- Carries a live terminal, 600 V and 600 A, on an earthed steel sheet. Three stand side by side at 100 mm centres; 1,800 a year.
- Datum: the terminal bolt's axis, on the sheet's front face.
- The terminal's flat rear face lies 42 mm in front of the sheet. It has two M6 threads, 15 mm to each side and 17 below the axis.
- From 34 mm below the axis the terminal runs back past the sheet. From 28.5 mm above the axis a fuse's round body reaches back to 26.7 mm in front of the sheet.
- The terminal bolt is M12 and reaches 15.5 mm behind the terminal's flat rear face. Its nut, 18 across flats and 10.8 high, must be held while the bolt is tightened from the front.
- The sheet ends at the height of the axis. Its M6 threads are 41 mm to each side, 12 and 42 above.
- At least 25 mm of air from live metal to the sheet.
- A short circuit pushes the terminal sideways with 0.8 kN. Air around it reaches about 90 °C.

Insulation, heat and a trapped nut point to a moulded thermoset. I choose BMC, compression moulded, with 1 degree of draft and every recess open to the front or back.

The body is a hollow block, 60 x 59 mm at its foot, with 6 mm walls and a 10 mm top. A boss deepens the top to 17 mm under the bolt. There a hexagonal pocket, 18.7 across and 11 deep, holds the nut, and the terminal closes it in. The bolt's end stays 26.5 mm from the sheet.

The lower half overhangs the sheet's edge. Screws for the terminal go in from behind, through the open hollow.

A flange 98 mm wide and 6 thick fits the 100 mm pitch and puts four screws on the sheet. With 82 mm between them, 0.8 kN at about 48 mm height lifts one pair with some 470 N, which two M6 screws hold easily.

CAD program (build123d, mm):

```python
"""Load base. Up is +Z and the front is -Y; the terminal bolt's axis is at X = 0, Z = -190, and the sheet's front face at Y = 94."""

from build123d import *

GAP = 0.2
PAD_Y = 40
PAN_Y = 94
BASE_TOP = 10
BASE_WALL = 6
BASE_FOOT = 6
DRAFT = 1
FUSE_Z = -114
FUSE_BOLTS = 152
LOWER_BOLT_Z = FUSE_Z - FUSE_BOLTS / 2
PAD_SCREWS = [(-15, -17), (15, -17)]
LUG_TANG = 12
LOAD_BASE = dict(x0=-30, z0=-222, x1=30, z1=-163, face=PAD_Y + LUG_TANG, nuts=[(0, LOWER_BOLT_Z)])
LOAD_FEET = [(x, z) for x in (-41, 41) for z in (-148, -178)]
HEX = {5: (8, 3.5, 4.7), 6: (10, 4, 5.2), 8: (13, 5.3, 6.8), 12: (18, 7.5, 10.8)}
CUT = Mode.SUBTRACT


def at_y(y):
    """Upright plane at depth y; what is extruded from it grows toward the front."""
    return Plane.XZ.offset(-y)


def outline(points, radius=0):
    with BuildSketch() as shape:
        Polygon(*points, align=None)
        if radius:
            fillet(shape.vertices(), radius)
    return shape.sketch


def rect(x0, y0, x1, y1, radius=0):
    return outline([(x0, y0), (x1, y0), (x1, y1), (x0, y1)], radius)


def cored(y, points, d, depth):
    """Moulded holes that narrow from the face at y; depth counts toward the front."""
    with BuildPart() as pins:
        with BuildSketch(at_y(y)), Locations(*points):
            Circle(d / 2)
        extrude(amount=depth, taper=DRAFT)
    return pins.part


def make_base_hollow(x0, z0, x1, z1, face, nuts):
    """Room under a base, less a boss for each nut."""
    with BuildPart() as hollow:
        with BuildSketch(at_y(PAN_Y)):
            add(rect(x0 + BASE_WALL, z0 + BASE_WALL, x1 - BASE_WALL, z1 - BASE_WALL, 3))
        extrude(amount=PAN_Y - face - BASE_TOP, taper=DRAFT)
        with BuildSketch(at_y(face + BASE_TOP)), Locations(*nuts):
            Circle(15)
        extrude(amount=-7, taper=3 * DRAFT, mode=CUT)
    return hollow.part


def make_base(x0, z0, x1, z1, face, nuts, screws, flange, feet):
    """Hollow insulating base on a flange; an M12 nut is trapped under the terminal, for its bolt."""
    with BuildPart() as base:
        with BuildSketch(at_y(PAN_Y)):
            add(rect(x0, z0, x1, z1, 5))
        extrude(amount=PAN_Y - face, taper=DRAFT)
        with BuildSketch(at_y(PAN_Y)):
            add(rect(*flange, 5))
        extrude(amount=BASE_FOOT, taper=DRAFT)
        add(make_base_hollow(x0, z0, x1, z1, face, nuts), mode=CUT)
        with BuildSketch(at_y(face)), Locations(*nuts):
            RegularPolygon(HEX[12][0] / 2 + 0.35, 6, major_radius=False)
        extrude(amount=-HEX[12][2] - GAP, taper=DRAFT, mode=CUT)
        add(cored(face, nuts, 14, -2 * BASE_TOP), mode=CUT)
        add(cored(face, screws, 7.2, -BASE_TOP), mode=CUT)
        add(cored(PAN_Y - BASE_FOOT, feet, 7.2, -BASE_FOOT), mode=CUT)
    return base.part


result = make_base(**LOAD_BASE, screws=[(x, LOWER_BOLT_Z + z) for x, z in PAD_SCREWS], flange=(-49, -190, 49, -139), feet=LOAD_FEET)
```
